A survey boat's hatch is cut in a thin formed deck, too soft to hold a gasket straight. A stiffener is bonded beneath its rim before the deck goes on the hull. Coordinates: x from the bow, y from the centreline, depths from the stiffener's top.

- Hatch: x 330 to 768, y ±85. The gasket lies on the 10 mm round it and pushes with about 440 N.
- Two knurled nuts, 14 mm in diameter, take the lid's knobs at (355, −76) and (739, 76).
- Two 10 mm lid pins enter at (355, 74) and (752, −74).
- The lid's underside box, x 371 to 723, y ±77, dips 7.4 mm in.
- Battery packs lift out at x 360 to 555, up to y ±59.
- An M12 panel connector and an M4 lanyard fixing face forward at the aft end.
- Room 5 mm down: x 311 to 786, y ±103.

The gasket needs a straight backing all round, while the hatch must stay open for batteries. I laser-cut 2.5 mm aluminium and fold all four sides down to a depth of 30 mm, which makes a stiff angle without filling the opening.

The flat top measures 458 × 190 mm, so the bends begin just where the gasket ends. The flanges stop short of the corners and need no welding.

The opening is 434 × 166 mm. Four corner gussets carry the nuts' 14 mm seats and the pins' 11 mm holes. They end 4 mm before the lid's box and leave 4 mm beside the packs.

The aft flange holds the connector in a 12.3 mm hole and the lanyard in a 4.5 mm hole, both 18 mm down.

CAD program (FreeCAD, mm):

```python
"""Hatch frame. Bonded under the hatch's rim. Its deep flanges back the gasket all round and take the pull of the knobs"""

import math
import FreeCAD as App
import Part
from FreeCAD import Vector

HATCH_R = 15
KNOBS = ((355, -76), (739, 76))
LOCATORS = ((355, 74), (752, -74))  # not opposite each other, so that the lid goes on one way round only
LOCATOR_HOLE = 11
HATCH_FRAME, HATCH_FRAME_T, HATCH_FRAME_H = (320, 778, 95), 2.5, 30  # to where the flanges' bends begin
HATCH_WINDOW, GUSSET, GUSSET_R = (332, 766, 83), (367, 727, 63), 5
LINK_DROP, LINK_THREAD, LANYARD_Y = 18, (12, 12), -30  # the receiver's socket and the lanyard's hole in the frame's aft flange
HATCH_NUT_D = 14
PANEL_PLAY = 0.3
M4_CLEAR = 4.5
FLIP = App.Rotation(Vector(1, 0, 0), 180)
SIDES = (-1, 1)  # port, starboard


def tan(degrees):
    return math.tan(math.radians(degrees))


def sin(degrees):
    return math.sin(math.radians(degrees))


def outline(corners):
    """A flat face through counter-clockwise corners (x, y, radius)."""
    arcs, edges = [], []
    for k, (x, y, r) in enumerate(corners):
        here = Vector(x, y, 0)
        back, on = ((Vector(*corners[j % len(corners)][:2], 0) - here).normalize() for j in (k - 1, k + 1))
        half = math.degrees(back.getAngle(on)) / 2
        arcs.append((here + back * (r / tan(half)), here + (back + on).normalize() * (r / sin(half) - r), here + on * (r / tan(half))))
    for k, arc in enumerate(arcs):
        if corners[k][2]:
            edges.append(Part.Arc(*arc).toShape())
        edges.append(Part.LineSegment(arc[2], arcs[(k + 1) % len(arcs)][0]).toShape())
    return Part.Face(Part.Wire(edges))


def oblong(fore, aft, half, r):
    return outline([(fore, -half, r), (aft, -half, r), (aft, half, r), (fore, half, r)])


def flange(t, height, length):
    """A sheet's edge along y at x = 0, bent up at an inside radius of one thickness."""
    section = outline([(-t, 0, 0), (2 * t, 0, 2 * t), (2 * t, height, 0), (t, height, 0), (t, t, t), (-t, t, 0)])
    section.rotate(Vector(0, 0, 0), Vector(1, 0, 0), 90)
    section.translate(Vector(0, -length / 2, 0))
    return section.extrude(Vector(0, length, 0))


def hatch_frame_top():
    """Between the bends; its four gussets carry the nuts and the holes for the lid's locators."""
    (fore, aft, half), (gusset_fore, gusset_aft, gusset_y) = HATCH_WINDOW, GUSSET
    side = [(fore, gusset_y), (gusset_fore, gusset_y), (gusset_fore, half), (gusset_aft, half), (gusset_aft, gusset_y), (aft, gusset_y)]
    down = Vector(0, 0, -HATCH_FRAME_T)
    top = oblong(*HATCH_FRAME, HATCH_R).extrude(down)
    window = outline([*((x, -y, GUSSET_R) for x, y in side), *((x, y, GUSSET_R) for x, y in side[::-1])])
    top = top.cut(window.extrude(down))
    for x, y in LOCATORS:
        top = top.cut(Part.makeCylinder(LOCATOR_HOLE / 2, HATCH_FRAME_T, Vector(x, y, -HATCH_FRAME_T)))
    return top


top, (fore, aft, half) = hatch_frame_top(), HATCH_FRAME
flanges = []
side_flange = flange(HATCH_FRAME_T, HATCH_FRAME_H, aft - fore - 2 * HATCH_R)
for s in SIDES:
    place = App.Placement(Vector((fore + aft) / 2, s * half, 0), App.Rotation(Vector(0, 0, 1), 90 * s) * FLIP)
    flanges.append(side_flange.transformed(place.toMatrix()))
end_flange = flange(HATCH_FRAME_T, HATCH_FRAME_H, 2 * (half - HATCH_R))
for x, turn in ((fore, 180), (aft, 0)):
    place = App.Placement(Vector(x, 0, 0), App.Rotation(Vector(0, 0, 1), turn) * FLIP)
    flanges.append(end_flange.transformed(place.toMatrix()))
frame = top.multiFuse(flanges).removeSplitter()

for x, y in KNOBS:
    frame = frame.cut(Part.makeCylinder(HATCH_NUT_D / 2, 2 * HATCH_FRAME_H, Vector(x, y, -HATCH_FRAME_H)))
for y, d in ((0, LINK_THREAD[0] + PANEL_PLAY), (LANYARD_Y, M4_CLEAR)):
    frame = frame.cut(Part.makeCylinder(d / 2, 2 * HATCH_FRAME_T, Vector(aft, y, -LINK_DROP), Vector(1, 0, 0)))

result = frame
Part.show(result)
```
